- Closes the rear end of a lift boom and holds two sensors that find the rotors' parking angle.
- 24 a year.
- Datum: the rotor axis at the boom's mid-height, y aft.
- The boom end is 130 high and 92.4 wide over two metal side plates, whose inner faces are 90 apart. The cap may start at y = 46.
- The plates have 4 mm holes at y = 33, 22 above and below the middle, for 3.5 mm tapping screws.
- A motor bell, 125 across, turns above the boom from 83 to 127 over the middle, and another below it likewise. Each leans 6 degrees, diagonally, towards the boom's middle, so on the cap's side it reaches back only to y = 61.4 and starts 87.5 from the middle. A barrel sensor, 8 across and 30 long, must stand upright within 10 mm of each bell's side, with its tip beside the bell.
- Air passes at 28 m/s. Low drag and low mass matter.

A tapering hollow shell with inside tongues and sensor posts would need a costly mould with slides. At 24 a year I print it in PA12 powder, which needs no supports inside.

The shell starts at 94 x 130 mm, just over the side plates, and runs 250 mm aft to an upright edge 10 mm wide. It narrows mostly in width, so the air closes behind it gradually. The wall is 1.2 mm, because it carries only air load and two light sensors.

Four tongues reach forward between the plates and take the screws in 2.8 mm pilot holes. They fill the 90 mm gap almost exactly, so tightening doesn't pull the plates in.

The posts are 14 mm thick, bored 8.2 for the sensors, and stand 73 mm behind the rotor axis. That leaves 73 - 7 - 61.4 = 4.6 mm to the bell. They end 98 mm from the middle, well beside it.

The model, in FreeCAD:

```python
"""Tail cap. Here y = 0 is the shell's front edge, 46 mm behind the rotor axis, and y runs forward; z is up."""

import math
import FreeCAD as App
import Part
from FreeCAD import Vector

BOOM_W = 90
CAP_WALL, CAP_SCREW, SENSOR_Y, SENSOR_TOP = 1.2, (13, 22), -27, 98
TAIL_CAP_ROWS = [(0, 47, 65, 12), (-60, 41, 65, 20), (-120, 28, 64, 21), (-180, 16, 62, 13), (-225, 9, 58, 7), (-250, 5, 44, 4)]  # y, half width, half height, corner
SIDES = (1, -1)


def rounded(y, w, h, r):
    """A closed wire around a rectangle with round corners, across y."""
    corners = [Vector(i * w, y, j * h) for i, j in ((1, 1), (-1, 1), (-1, -1), (1, -1))]
    ends = []
    for k, p in enumerate(corners):
        a = (corners[k - 1] - p).normalize()
        b = (corners[(k + 1) % 4] - p).normalize()
        ends.append((p + a * r, p + (a + b) * (r * (1 - math.sqrt(0.5))), p + b * r))
    edges = []
    for (start, middle, end), after in zip(ends, ends[1:] + ends[:1]):
        edges.append(Part.Arc(start, middle, end).toShape())
        edges.append(Part.LineSegment(end, after[0]).toShape())
    return Part.Wire(edges)


def bullet(rows, inset=0.0):
    """A body along y from rows of (y, half width, half height, corner radius)."""
    wires = [rounded(y, w - inset, h - inset, max(r - inset, 0.5)) for y, w, h, r in rows]
    return Part.makeLoft(wires, True, False, False, 8)


def cap_fittings(shell, room):
    """Adds the four tongues that screw to the side plates and the two posts for the parking sensors."""
    posts = [Part.makeCylinder(7, SENSOR_TOP - 58, Vector(0, SENSOR_Y, k * 58), Vector(0, 0, k)) for k in SIDES]
    part = shell.fuse(posts).cut(room)

    wall = TAIL_CAP_ROWS[0][1]
    x = BOOM_W / 2 - 0.05
    tongue = Part.makeBox(9, 30, 20, Vector(x - 9, -10, -10))
    foot = Part.makeBox(wall - BOOM_W / 2 + 3, 9.5, 12, Vector(x - 4, -10, -6))
    tongue = tongue.fuse(foot).removeSplitter()
    tongues = []
    for j in SIDES:
        right = tongue.translated(Vector(0, 0, j * (CAP_SCREW[1] + 4)))
        tongues += [right, right.rotated(Vector(0, 0, 0), Vector(0, 1, 0), 180)]
    part = part.fuse(tongues)

    holes = [Part.makeCylinder(1.4, 100, Vector(-50, CAP_SCREW[0], k * CAP_SCREW[1]), Vector(1, 0, 0)) for k in SIDES]
    holes.append(Part.makeCylinder(4.1, 300, Vector(0, SENSOR_Y, -150)))
    return part.cut(holes)


def hollow(rows):
    """The rows of the room in a cap: open where it meets the boom, two walls short of the tip."""
    return [(1, *rows[0][1:]), *rows[1:-1], (rows[-1][0] + 2 * CAP_WALL, *rows[-1][1:])]


def make_tail_cap():
    return cap_fittings(bullet(TAIL_CAP_ROWS), bullet(hollow(TAIL_CAP_ROWS), CAP_WALL))


result = make_tail_cap()
Part.show(result)
```
